This lid closes the inner end of a swinging battery case and passes the servo's push into it. Datum: swing axis and case underside. The case is 74 wide and 67 high with 5 mm corners and 1.8 mm walls; its mouth is at x 31.4, and it has M3 clearance holes at x 35.6, z 33.5 in both sides. The cells, 64 wide, begin at x 40.2, and a circuit board 44 wide stands in front of them from x 35.7. A plug, 10.2 × 5.2, comes out at z 26.8 and a fuse holder, 16 × 7, at z 49.8; both are handled from outside. The swing arm bears on the face at x 29, with M3 screws at y ±8, z 16 and a conical peg, 8 wide and 1.5 high, between them. At stall the servo pushes the cells sideways with 28 N, 40 mm beyond that face. Ten a year, indoors.

A push of 28 N at 40 mm makes 1.1 N m on the arm's two screws. Over their spacing of 16 mm that is about 70 N, too much for threads in a thin plate. The lid is 2.4 mm thick, so a bar behind it adds 3.8 mm and gives the inserts 6.2 mm of depth. The bar stops 0.5 mm short of the circuit board. A conical seat between the screws takes the arm's peg.

Two blocks, 8.4 mm long, reach into the case beside the board. They hold the inserts for the case's side screws, and their ends stop 0.4 mm from the cells, so they also keep the pack from sliding inward. The case is 70.4 mm wide inside, and blocks of that full width would leave the two prints no play. Across their outer faces the blocks therefore measure 70.1 mm, which leaves 0.15 mm on each side.

Plug and fuse holder stand out through openings with 0.8 mm to spare all round, so the pack is charged with the lid on. The lid is printed in PLA on its outer face, so that blocks and bar grow upward without support.

The model, in CadQuery:

```python
"""Battery lid. The case's inner end. The pack's plug and fuse stand out through it, so a hand parts the plug to charge the pack. Origin on the swing axis, level with the case's underside, with x toward the cells."""

import cadquery as cq

PILOT_GAP = 0.15  # a side, on pilots in prints
LEAD_IN = 0.8
INSERT_WALL = 0.5
INSERT_DEPTH = 5.5
PEG_D, PEG_H = 8, 1.5  # conical locating pegs
CASE_X0, CASE_X1, CASE_W = 29, 100, 74
CASE_H = 67
CASE_WALL, CASE_CORNER = 1.8, 5
CASE_SCREW_SPAN, CASE_SCREW_Z = 16, 16
LID_T = 2.4
LID_BLOCK, LID_BAR = (8.4, 8, 16), (3.8, 24, 10)
CASE_ROOM = (CASE_X1 - CASE_X0 - CASE_WALL - LID_T, CASE_W - 2 * CASE_WALL, CASE_H - 2 * CASE_WALL)
PACK_PLUG, PACK_PLUG_Z = (21, 10.2, 5.2), 25  # an XT30 pair
PACK_FUSE, PACK_FUSE_Z = (12, 16, 7), 48  # a mini blade fuse in its holder

INSERT_R = 3 / 2 + INSERT_WALL

mouth = CASE_X0 + LID_T
outside = cq.Workplane("YZ", origin=(CASE_X0, 0, 0))
inside = cq.Workplane("YZ", origin=(mouth, 0, 0))

lid = (
    outside.pushPoints([(0, CASE_H / 2)])
    .rect(CASE_W, CASE_H)
    .extrude(LID_T)
    .edges("|X")
    .fillet(CASE_CORNER)
    .faces("<X")
    .edges()
    .chamfer(LEAD_IN)
)

# Two blocks enter the case, hold the pack in and take the screws
block_y = (CASE_ROOM[1] - LID_BLOCK[1]) / 2 - PILOT_GAP
blocks = (
    inside.pushPoints([(s * block_y, CASE_H / 2) for s in (1, -1)])
    .rect(LID_BLOCK[1], LID_BLOCK[2])
    .extrude(LID_BLOCK[0])
)
lid = lid.union(blocks).faces(">X").edges().chamfer(LEAD_IN)
for s in (1, -1):
    hole_mouth = (mouth + LID_BLOCK[0] / 2, s * (CASE_W / 2 - CASE_WALL - PILOT_GAP), CASE_H / 2)
    lid = lid.cut(cq.Workplane("XZ", origin=hole_mouth).circle(INSERT_R).extrude(s * INSERT_DEPTH))

# A bar takes the swing arm's screws and peg
bar = inside.pushPoints([(0, CASE_SCREW_Z)]).rect(LID_BAR[1], LID_BAR[2]).extrude(LID_BAR[0])
screw_holes = (
    outside.pushPoints([(s * CASE_SCREW_SPAN / 2, CASE_SCREW_Z) for s in (1, -1)])
    .circle(INSERT_R)
    .extrude(LID_T + LID_BAR[0])
)
peg_seat = cq.Solid.makeCone(
    PEG_D / 2 + PILOT_GAP,
    PEG_D / 2 - PEG_H,
    PEG_H + PILOT_GAP,
    pnt=cq.Vector(CASE_X0, 0, CASE_SCREW_Z),
    dir=cq.Vector(1, 0, 0),
)
lid = lid.union(bar).cut(screw_holes).cut(cq.Workplane(obj=peg_seat))

for (_, width, height), z in ((PACK_PLUG, PACK_PLUG_Z), (PACK_FUSE, PACK_FUSE_Z)):
    window = cq.Workplane("XY").box(2 * LID_T, width + 2 * LEAD_IN, height + 2 * LEAD_IN)
    lid = lid.cut(window.translate((CASE_X0, 0, CASE_WALL + z)))

result = lid
```
